Small children press large keys on a toy, and under every key three of these parts act as both spring and switch. Heights are in mm from the top of the circuit board.
- Board: flat contact pads under the middle, to be bridged by a bought conductive carbon pill, 3 across and 0.5 thick, which this part carries.
- Holder above: a round recess 10.2 across and 0.9 high clamps the part's edge; a hole of about 8.3 leaves the rest free. The recess's rim ends 0.2 above the board, so air can pass beneath it.
- Key: a flat plunger, 3.2 across, whose tip rests at 5.6 with a slight preload and goes down to 3.8.
- The contact closes after about 0.6 of travel, well before the key's stop.
- The part gives way at about 1.3 N with a feel that a child notices, and returns by itself for years.
- 300,000 a year.

Spring and snap can both be one piece of silicone of 40 Shore A, pressed in a mould straight onto the pill. A conical web, 0.5 mm thick, runs from the foot up to a central stem and buckles at an estimated 1.3 N, which gives the feel.

The free height is 6 mm, so the plunger preloads it by 0.4 mm and the key doesn't rattle. The pill hangs 1.0 mm over the pads when free and 0.6 mm when fitted, which sets the switching point. The key still has 1.2 mm to go, and the soft stem, 4.2 mm across, is squeezed by that much.

A flange 10 mm across and 1 mm high sits in the 0.9 mm recess and is pinched by 0.1 mm, so it needs no glue. A channel 1 mm wide under the foot lets air out and in again; without it the dome could suck itself down to the board.

CAD program (build123d, mm):

```python
"""Key dome. Silicone spring of 40 Shore A, moulded onto its carbon pill. Its web, 0.5 thick, gives way at 1.3 N; the stem takes up the key's last stroke."""

from build123d import *

DRAFT = 0.55
DOME_R = 5
DOME_HIGH = 6
DOME_FLANGE = 1
DOME_PRELOAD = 0.4
PILL_THICK = 0.5
CONTACT_TRAVEL = 0.6
PILL_Z = DOME_PRELOAD + CONTACT_TRAVEL


def turned(*points):
    """A body of revolution about z through points (r, z) or (r, z, corner radius)."""
    with BuildPart() as body:
        with BuildSketch(Plane.XZ) as section:
            Polygon(*[point[:2] for point in points], align=None)
            for r, z, corner in (point for point in points if len(point) == 3):
                fillet(section.vertices().sort_by_distance((r, z, 0))[0], corner)
        revolve(axis=Axis.Z)
    return body.part


def drawn(sketch, root, tip, draft=DRAFT):
    """A sketch extruded from the height root to the height tip, with draft."""
    face = Pos(0, 0, root) * sketch.face()
    with BuildPart() as body:
        extrude(face if tip > root else -face, abs(tip - root), taper=draft)
    return body.part


def block(x, y, root, tip, corner=0, draft=DRAFT):
    """A rib, pad or pocket: x and y are its width about the origin, or (from, to)."""
    (x0, x1), (y0, y1) = (v if isinstance(v, tuple) else (-v / 2, v / 2) for v in (x, y))
    with BuildSketch() as outline:
        with Locations(((x0 + x1) / 2, (y0 + y1) / 2)):
            Rectangle(x1 - x0, y1 - y0)
        if corner:
            fillet(outline.vertices(), corner)
    return drawn(outline.sketch, root, tip, draft)


stem, foot, pill = 2.1, DOME_R - 1.2, PILL_Z + PILL_THICK
with BuildPart() as dome:
    add(turned((foot + 0.1, 0), (DOME_R, 0), (DOME_R, DOME_FLANGE), (foot + 0.3, DOME_FLANGE), (stem + 0.05, 2.6), (stem, DOME_HIGH, 0.5), (0, DOME_HIGH),
               (0, pill), (1.6, pill), (1.8, 2.2), (foot, 0.6)))
    add(block(2 * DOME_R + 1, 1, 0, 0.4, draft=0), mode=Mode.SUBTRACT)  # air channel, so that the dome doesn't suck itself down

result = dome.part
```
